- Closes the right rear quarter of a robot's torso; 50 a year, indoors. It comes off sideways, once the front shell and the arm are off.
- Datum: torso's upright axis; x negative to this side, y rearward, z above the floor.
- Front shell: meets it at y = 0. Half width there: 100 at z 1220, 173 at 1324, 219 at 1429 and 1512, 117 at 1593. Left half: meets it at x = 0.
- Chest threads, M4: face x −149 at y 50, z 1432; face z 1550 at x −100, y 16. Chest's rear wall: y 78, half width 149, z 1452 to 1510.
- Front shell's blocks take 2.9 mm tapping screws from behind, on faces at (−155, −46, 1556) and (−150, −92, 1335).
- Turning shoulder hub: Ø82 about y 0, z 1482. The shoulder's covers turn with it, from x −223 outward. Neck and leads: Ø70 way on the axis. The neck's cover turns ±80° above the top: lower edge z 1593, up to 50 from the axis.
- Waist bracket enters from behind: half width 60, z 1245 to 1385, rear face y 127. The torso turns ±20° on its own axis, and leans 30° forward about y 0, z 1284.
- Column behind: face y 145, half width 137, corners rounded at 5.
- Electronics and a speaker inside need openings.

Fifty a year of a deep shell with posts in three directions suits PA12 printed from powder: it needs no tool and no draft. The wall is 3.5 mm.

The back is at most 88 mm deep. Turned 20°, it then passes the column's front edge with about 3 mm to spare, so it can hardly grow.

Two long posts run forward past the seam to the front shell's blocks, so those screws go in from behind. Two more posts stand on the chest's side and top. Every screw head sits in a well with 3 mm of plastic under it.

The shoulder opening is Ø88, 3 mm clear of the hub all round, and the neck opening is Ø72. The waist opening reaches x −128 and z 1394. That is 9 mm above the bracket, whose corner swings out furthest with the torso leaned: it then lies 127 cos 30° + 101 sin 30° = 160 mm behind the axis, and reaches 60 cos 20° + 160 sin 20° = 111 mm. Five slots, 72 × 4 mm, let out air and sound.

Behind the neck the skin's sloping top would rise to z 1592.8, only 0.2 mm under the turning neck cover. A powder print holds about ±0.3 mm, so the two could rub. The top is therefore cut flat at z 1592: that gives 1 mm, and leaves 2.7 mm of wall. The neck cover turns over the left half too, so its designer is asked for the same cut at z 1592.

The model, in build123d:

```python
"""Torso back right."""

import math
from collections import namedtuple
from functools import cache
from build123d import *

SHOULDER_Z = 1482
SEAM = 0.4
TORSO_WALL = 3.5
FLANK_DRAFT, DRAFT = 0.04, 0.02  # of the thermoformed torso front, in mm a mm
TORSO = [  # z, half width, centre facet's half width and depth, crease's half width and depth, flank's depth, back's depth
    (1200, 72, 34, 82, 56, 79, 56, 56),
    (1207, 87, 38, 90, 70, 86, 58, 60),
    (1220, 101, 44, 99, 84, 93, 58, 66),
    (1267, 138, 55, 117, 115, 104, 56, 78),
    (1324, 175, 64, 129, 152, 107, 54, 86),
    (1384, 206, 68, 138, 186, 98, 52, 88),
    (1429, 221, 68, 141, 201, 90, 50, 88),
    (1470, 222, 68, 132, 199, 86, 50, 88),
    (1512, 221, 68, 117, 192, 77, 44, 84),
    (1531, 215, 67, 108, 182, 71, 38, 80),
    (1553, 191, 65, 95, 160, 65, 34, 74),
    (1581, 152, 60, 72, 124, 54, 30, 62),
    (1593, 118, 50, 58, 94, 47, 28, 54)]
CLEAR = {2: 2.4, 2.5: 2.9, 3: 3.4, 4: 4.5, 5: 5.5, 6: 6.6, 8: 9, 10: 11}


class Module(namedtuple("Module", "name d gear ledge race spline flex pcd bolts bolt bite out out_pcd out_bolt grip out_length pilot dowel can stator stack brake ratio rated peak speed watts")):
    """Depths run back from the output face. d, gear: the reducer's diameter and length; pcd, bolts, bolt, bite: its mounting screws;
    out: the output flange; grip: what its screws clamp; can: the motor housing's diameter."""

    seat = property(lambda m: m.gear + FLANGE)  # the face that the link carries
    wall = property(lambda m: m.gear + 10 + m.stack)  # the housing's rear bearing wall
    back = property(lambda m: m.wall + 9)
    board = property(lambda m: m.back + m.brake + 5.5)
    length = property(lambda m: m.board + 8.5)
    brake_pcd = property(lambda m: m.can - 15)


LARGE = Module("Large", 120, 50, 10, 20, 17, 81, 109, 12, 5, 9, 82, 62, 8, 8, 20, 30, 6, 96, 88, 28, 14, 160, 281, 484, 100, 1000)
FLANGE = 6
J1_FACE = 205
CHEST_HALF = J1_FACE - LARGE.seat
CHEST_TOP = 1542
BRIDGE_T = 8
TORSO_BOLTS = {"upper": (155, -46, 1556), "lower": (150, -92, 1335)}
TORSO_TOP_SCREW, TORSO_SIDE_SCREW = (100, 16), (50, 1432)
BACK_TOP = 1592  # cut flat, 1 under the turning neck cover
CUT = Mode.SUBTRACT
FAR = 2000
ALONG_X = Plane.YZ  # sketch in y, z; depth in x


def both(v):
    return -v, v


def whole(half):
    """A closed outline from its half at +u."""
    return [*half, *((-p[0], *p[1:]) for p in reversed(half))]


def outline(corners):
    """A closed wire through corners (u, v), (u, v, radius) or (u, v, -chamfer)."""
    points, ends = [Vector(c[0], c[1]) for c in corners], []
    for k, (c, p) in enumerate(zip(corners, points)):
        a, b = (points[k - 1] - p).normalized(), (points[(k + 1) % len(points)] - p).normalized()
        r, half = c[2] if len(c) > 2 else 0, math.radians(a.get_angle(b)) / 2
        back = r / math.tan(half) if r > 0 else -r
        ends.append((p + a * back, p + (a + b).normalized() * (r / math.sin(half) - r) if r > 0 else None, p + b * back))
    edges = []
    for (start, middle, end), following in zip(ends, ends[1:] + ends[:1]):
        if middle is not None:
            edges.append(Edge.make_three_point_arc(start, middle, end))
        elif (end - start).length > 1e-6:
            edges.append(Edge.make_line(start, end))
        if (following[0] - end).length > 1e-6:
            edges.append(Edge.make_line(end, following[0]))
    return Wire(edges)


def inset(corners, by):
    """The outline moved inward by one distance, or by one for each side."""
    points = [Vector(c[0], c[1]) for c in corners]
    sides = [(q - p).normalized() for p, q in zip(points, points[1:] + points[:1])]
    turn = math.copysign(1, sum(p.cross(q).Z for p, q in zip(points, points[1:] + points[:1])))
    by, out = by if isinstance(by, list) else [by] * len(points), []
    for k, (c, p) in enumerate(zip(corners, points)):
        a, b = sides[k - 1], sides[k]
        q = p + (b * by[k - 1] - a * by[k]) * (turn / a.cross(b).Z)
        r = c[2] if len(c) > 2 else 0
        out.append((q.X, q.Y, r and max(r - math.copysign(max(by[k - 1], by[k], key=abs), by[k] * turn * a.cross(b).Z), 0.6)))
    return out


def prism(corners, a, b, plane=Plane.XY):
    return Solid.extrude(plane.offset(a) * Face(outline(corners)), plane.z_dir * (b - a))


def front_prism(corners, y0, y1):
    """Corners (x, z), drawn out along y."""
    return prism(corners, -y1, -y0, Plane.XZ)


def box(xs, ys, zs):
    return Solid.make_box(abs(xs[1] - xs[0]), abs(ys[1] - ys[0]), abs(zs[1] - zs[0]), Plane((min(xs), min(ys), min(zs))))


def rod(d, start, way, length):
    return Solid.make_cylinder(d / 2, length, Plane(start, z_dir=way))


def lathe(profile, plane=Plane.XY):
    """A body turned about the plane's normal from corners (radius, z)."""
    return plane * Solid.revolve(Plane.XZ * Face(outline(profile)), 360, Axis.Z)


def eased(rows, count):
    """Rows at even steps, on curves that pass through the given ones and never overshoot them."""
    steps = [math.hypot(b[0] - a[0], max(abs(v - u) for u, v in zip(a[1:], b[1:]))) for a, b in zip(rows, rows[1:])]
    rates = [[(v - u) / h for u, v in zip(a, b)] for a, b, h in zip(rows, rows[1:], steps)]
    slopes = [rates[0], *([2 * p * q / (p + q) if p * q > 0 else 0 for p, q in zip(a, b)] for a, b in zip(rates, rates[1:])), rates[-1]]
    out = []
    for i in range(count):
        s, k = i * sum(steps) / (count - 1), 0
        while k < len(steps) - 1 and s > steps[k]:
            s, k = s - steps[k], k + 1
        t, h = s / steps[k], steps[k]
        out.append([(1 + 2 * t) * (1 - t) ** 2 * a + t * (1 - t) ** 2 * h * p + t * t * (3 - 2 * t) * b + t * t * (t - 1) * h * q for a, b, p, q in zip(rows[k], rows[k + 1], slopes[k], slopes[k + 1])])
    return out


def facet_skin(rows, section, plane, wall=0.0, closed=(False, False), count=14, even=False):
    """A loft along the plane's normal through outlines with rounded corners; with wall, the room inside it. With even, the wall keeps its thickness round sloping corners too."""
    rows = [list(row) for row in rows]
    for k, way in ((0, 1), (-1, -1)):
        if wall and closed[k]:
            near = rows[k + way]
            rows[k] = [a + (b - a) * wall / abs(near[0] - rows[k][0]) for a, b in zip(rows[k], near)]
        elif wall:
            rows[k][0] -= way * 0.5
    rows = eased(rows, count)
    shapes, wires = [section(*row[1:]) for row in rows], []
    for k, (row, corners) in enumerate(zip(rows, shapes)):
        a, b, depths = max(k - 1, 0), min(k + 1, count - 1), []
        for i, p in enumerate(corners):
            j = (i + 1) % len(corners)
            side = Vector(corners[j][0] - p[0], corners[j][1] - p[1]).normalized()
            drift = sum(side.cross(Vector(shapes[b][n][0] - shapes[a][n][0], shapes[b][n][1] - shapes[a][n][1])).Z for n in (i, j)) / 2
            depths.append(wall * math.hypot(1, drift / (rows[b][0] - rows[a][0])))
        moved = inset(corners, depths) if wall else corners
        if wall and even:
            moved = [(u, v, corners[i][2] - wall * wall / max(depths[i - 1], depths[i])) for i, (u, v, _) in enumerate(moved)]
        wires.append(plane.offset(row[0]) * outline(moved))
    return Solid.make_loft(wires)


@cache
def torso_skin(wall=0.0):
    def section(w, c, f, e, g, s, b):
        return whole([(c, -f, 90), (e, -g, 14), (w - FLANK_DRAFT * (s + b / 2), -s, 22), (w, b / 2, 26), (w - 0.42 * b, b, 26)])
    ends = [(y, z + inward * (wall + DRAFT * (62 - y))) for z, inward, ys in ((TORSO[0][0], 1, (-200, 100)), (TORSO[-1][0], -1, (100, -200))) for y in ys]
    return facet_skin(TORSO, section, Plane.XY, wall, (True, True), 32, True) & prism(ends, *both(FAR), ALONG_X)


def screw_post(at, way, m=3, floor=3, reach=150):
    """A post that stands on the face at `at` and runs out along way, and the well and hole of its screw."""
    at, way = Vector(at), Vector(way).normalized()
    well = {2.5: 5.5, 3: 6.6, 4: 8.6, 5: 10.5}[m]
    r = CLEAR[m] / 2
    return rod(well + 3.6, at, way, reach), lathe([(0, -1), (r, -1), (r, floor), (well / 2, floor), (well / 2, reach + 1), (0, reach + 1)], Plane(at, z_dir=way))


def behind(y):
    return box(both(FAR), (y, FAR), both(FAR))


def torso_openings():
    return [rod(LARGE.out + 6, (J1_FACE - 20, 0, SHOULDER_Z), (1, 0, 0), 80), rod(LARGE.out + 6, (20 - J1_FACE, 0, SHOULDER_Z), (-1, 0, 0), 80), rod(72, (0, 0, 1570), (0, 0, 1), 40)]


@cache
def make_torso_back_left():
    x, y = TORSO_TOP_SCREW
    pillars = [screw_post(at, (0, 1, 0), reach=200) for at in TORSO_BOLTS.values()]
    posts = [screw_post((x, y, CHEST_TOP + BRIDGE_T), (0, 0, 1), 4), screw_post((CHEST_HALF, *TORSO_SIDE_SCREW), (1, 0, 0), 4)]
    with BuildPart() as back:
        add(torso_skin() & box((SEAM / 2, FAR), (SEAM, FAR), (TORSO[2][0], BACK_TOP)))
        add(torso_skin(TORSO_WALL).cut(*(post for post, _ in pillars + posts)), mode=CUT)
        add([post - behind(2 * SEAM) for post, _ in pillars])
        for tool in [*(hole for _, hole in pillars + posts), *torso_openings()]:
            add(tool, mode=CUT)
        add(front_prism([(-9, 1190), (128, 1190), (128, 1394, 20), (-9, 1394)], 14, 120), mode=CUT)  # the way in of the waist bracket, and in the left half of the cables too
        add([front_prism([(24, z, 1.9), (96, z, 1.9), (96, z + 4, 1.9), (24, z + 4, 1.9)], 60, 120) for z in range(1490, 1540, 12)], mode=CUT)  # vents and speaker slots
    return back.part


part = make_torso_back_left()
plane = Plane.YZ

with BuildPart() as copy:
    add(part)
    mirror(about=plane, mode=Mode.REPLACE)

result = copy.part
```
